This rod links a small cylinder's piston to the customer's tooling. Datum is the floor of the piston's socket, with distances toward the tooling.

- Piston: socket 4 mm across and 1.2 mm deep; beyond its floor an M3 thread with 5.3 mm of usable depth.
- Bush: bore 4.01 mm at its tightest, from 9.6 to 13.6 mm with the rod in.
- Wiper lip: near 14.7 mm. In use it must never run over an edge.
- Housing face: 15.2 mm with the rod in. The rod moves 5 mm outward from there.
- Tooling: M3 female thread for a 6 mm stud, seated on a shoulder.

It pushes with 57 N and is jerked with about 308 N when the piston stops 2 kg of tooling. The fitter must hold it with a spanner while the tooling is tightened. Oil mist, -20 to 80 °C. 20,000 a year.

Oil mist and a rubbing lip call for a smooth, rustproof surface. The rod is stainless 303, turned and threaded at both ends, ground to 3.96 mm while still round, then milled and passivated.

The shank is 18.7 mm long, so its outer shoulder stands 3.5 mm before the housing's face with the rod in. Two flats, 3.4 mm apart and 2.3 mm long, take a 3.5 mm spanner. They end 1.2 mm outside the face, so in use they never reach the wiper.

Both ends carry M3: 6 mm long for the tooling, 4.5 mm for the piston. Each thread has an undercut 2.2 mm across and 1.25 mm wide at its shoulder. The threading tool runs out there, and both joints screw home. The undercut is the weakest section: 308 N / 3.8 mm² = 81 MPa, which 303 carries.

On the piston's side the shank enters the socket with 0.04 mm of play, so the shank centres the joint and not the thread.

The part in FreeCAD (millimetres):

```python
"""Rod. The piston's shoulder at z = 0, the stud up."""

import FreeCAD as App
import Part
from FreeCAD import Vector

STROKE = 5
BORE_AT = 8  # a name that ends in _AT is a depth behind the housing's face; at this one a shoulder in the housing bears the cushion that stops the piston
CHAMFER = 0.3  # lead-in of both threads
FIT = 0.04  # off the diameter of a shaft that slides in its hole
CUSHION_L = 2
NOSE_L = 1
SOCKET_DEPTH = 1.2
PISTON_AT = BORE_AT + CUSHION_L + STROKE
ROD_D, ROD_OUT, ROD_CHAMFER = 4, 3.5, 0.2  # ground to Ra 0.4; its shoulder stands ROD_OUT before the face
FLATS, FLATS_L = 3.4, 2.3  # for a 3.5 spanner
STUD_D = 3
STUD_L = 6
SPIGOT_L = 4.5  # the same thread, into the piston
RELIEF_D, RELIEF_W = 2.2, 1.25  # DIN 76 undercut: the threading tool runs out in it, and both threads screw home to their shoulders
SHOULDER_AT = PISTON_AT - NOSE_L + SOCKET_DEPTH
ROD_L = ROD_OUT + SHOULDER_AT

rod_r = (ROD_D - FIT) / 2
stud_r = STUD_D / 2
relief_r = RELIEF_D / 2

# half section as (radius, z), from the stud's end down to the spigot's
section = [
    (0, ROD_L + STUD_L),
    (stud_r - CHAMFER, ROD_L + STUD_L),
    (stud_r, ROD_L + STUD_L - CHAMFER),
    (stud_r, ROD_L + RELIEF_W),
    (relief_r, ROD_L + RELIEF_W),
    (relief_r, ROD_L),
    (rod_r - ROD_CHAMFER, ROD_L),
    (rod_r, ROD_L - ROD_CHAMFER),
    (rod_r, 0),
    (relief_r, 0),
    (relief_r, -RELIEF_W),
    (stud_r, -RELIEF_W),
    (stud_r, -SPIGOT_L + CHAMFER),
    (stud_r - CHAMFER, -SPIGOT_L),
    (0, -SPIGOT_L),
]
points = [Vector(0, r, z) for r, z in section]
profile = Part.Face(Part.makePolygon(points + points[:1]))
rod = profile.revolve(Vector(0, 0, 0), Vector(0, 0, 1), 360)

# spanner flats
for y in (FLATS / 2, -FLATS / 2 - ROD_D):
    rod = rod.cut(Part.makeBox(ROD_D, ROD_D, FLATS_L, Vector(-ROD_D / 2, y, ROD_L - FLATS_L)))

result = rod
Part.show(result)
```
